Design a tyre for a 120 kg patrol robot on four wheels. It runs on paving at up to 6 km/h for hours a day, in all weathers, and nobody is there to mend a puncture.

The wheel's axle lies 127 mm above the ground. The tyre sits on a plain aluminium rim 168 mm in diameter and 48 mm wide. Two flat covers, 176 mm in diameter, are screwed to the rim's ends and may clamp the tyre between them. A dealer changes it with hand tools after taking off the outer cover.

Each wheel carries 300 N, three times that over thresholds, and drives or brakes with up to 25 N·m. The wheel arch allows 66 mm of width. Yearly need: 480.

No punctures means no air, so the tyre is solid natural rubber, pressed and cured in a mould. Solid rubber of this depth would be hard on a light robot. Thirty holes of 14 mm run through it on a 102 mm radius, with about 7 mm of rubber between neighbours, and let the tread give. They lie along the axle, so plain pins in the mould form them.

The bore is 164 mm, 4 less than the rim, so it grips by stretch. The foot is 49 mm wide and the covers close to 48, which clamps it without glue, so a worn tyre can come off again. Outside the covers the section widens to 60 mm, within the arch's 66.

The outside is 254 mm, with 13 mm shoulders. Two grooves, 3 mm wide and 2.5 deep, run round the tread. Cross cuts, thirty on each side and staggered, lead water out to the edges.

The model, in FreeCAD:

```python
"""Tyre."""

import math
import FreeCAD as App
import Part
from FreeCAD import Vector

TYRE_R = 127
TYRE_W, TYRE_SHOULDER, TYRE_HOLES, TYRE_HOLE_D, TYRE_HOLE_R = 60, 13, 30, 14, 102
TREAD_DEEP, SIPE_W, GROOVE_AT, GROOVE_W = 2.5, 4, 8, 3
HUB_D = 176
RIM_D = 168
RIM_W = 48
TYRE_STRETCH, TYRE_CLAMP = 4, 1  # the tyre is smaller than the rim, and wider than the room between the covers


def circle_of(d, count, start=0):
    return [(d / 2 * math.cos(a), d / 2 * math.sin(a)) for a in (math.radians(start + 360 * k / count) for k in range(count))]


def round_rims(shape, rim_r, radius):
    """Rounds the circular edges of radius rim_r on both sides of the tyre."""
    edges = [e for e in shape.Edges if isinstance(e.Curve, Part.Circle)
             and abs(e.Curve.Radius - rim_r) < 1e-4 and abs(abs(e.Curve.Center.z) - TYRE_W / 2) < 1e-4]
    return shape.makeFillet(radius, edges)


def make_tyre():
    """To change a worn tyre, the outer hub cover comes off and a new one is stretched onto the rim; the covers clamp it."""
    foot = (RIM_W + TYRE_CLAMP) / 2
    side = [((RIM_D - TYRE_STRETCH) / 2, foot), (HUB_D / 2 + 0.3, foot), (HUB_D / 2 + 2, TYRE_W / 2), (TYRE_R, TYRE_W / 2)]
    points = [Vector(r, 0, z) for r, z in side] + [Vector(r, 0, -z) for r, z in reversed(side)]
    section = Part.Face(Part.makePolygon(points + points[:1]))
    tyre = section.revolve(Vector(0, 0, 0), Vector(0, 0, 1), 360)
    tyre = round_rims(tyre, TYRE_R, TYRE_SHOULDER)
    tyre = round_rims(tyre, HUB_D / 2 + 2, 2)

    for z in (-GROOVE_AT, GROOVE_AT):
        base = Vector(0, 0, z - GROOVE_W / 2)
        groove = Part.makeCylinder(TYRE_R + 1, GROOVE_W, base).cut(Part.makeCylinder(TYRE_R - TREAD_DEEP, GROOVE_W, base))
        tyre = tyre.cut(groove)

    holes = [Part.makeCylinder(TYRE_HOLE_D / 2, TYRE_W + 2, Vector(x, y, -TYRE_W / 2 - 1))
             for x, y in circle_of(2 * TYRE_HOLE_R, TYRE_HOLES)]
    tyre = tyre.cut(holes)

    sipes = []
    length = 2 * TREAD_DEEP + 2
    for start, low, high in ((0, GROOVE_AT, TYRE_W), (180 / TYRE_HOLES, -TYRE_W, -GROOVE_AT)):
        sipe = Part.makeBox(length, SIPE_W, high - low, Vector(TYRE_R - length / 2, -SIPE_W / 2, low))
        for k in range(TYRE_HOLES):
            sipes.append(sipe.rotated(Vector(0, 0, 0), Vector(0, 0, 1), start + 360 * k / TYRE_HOLES))
    return tyre.cut(sipes).removeSplitter()


result = make_tyre()
Part.show(result)
```
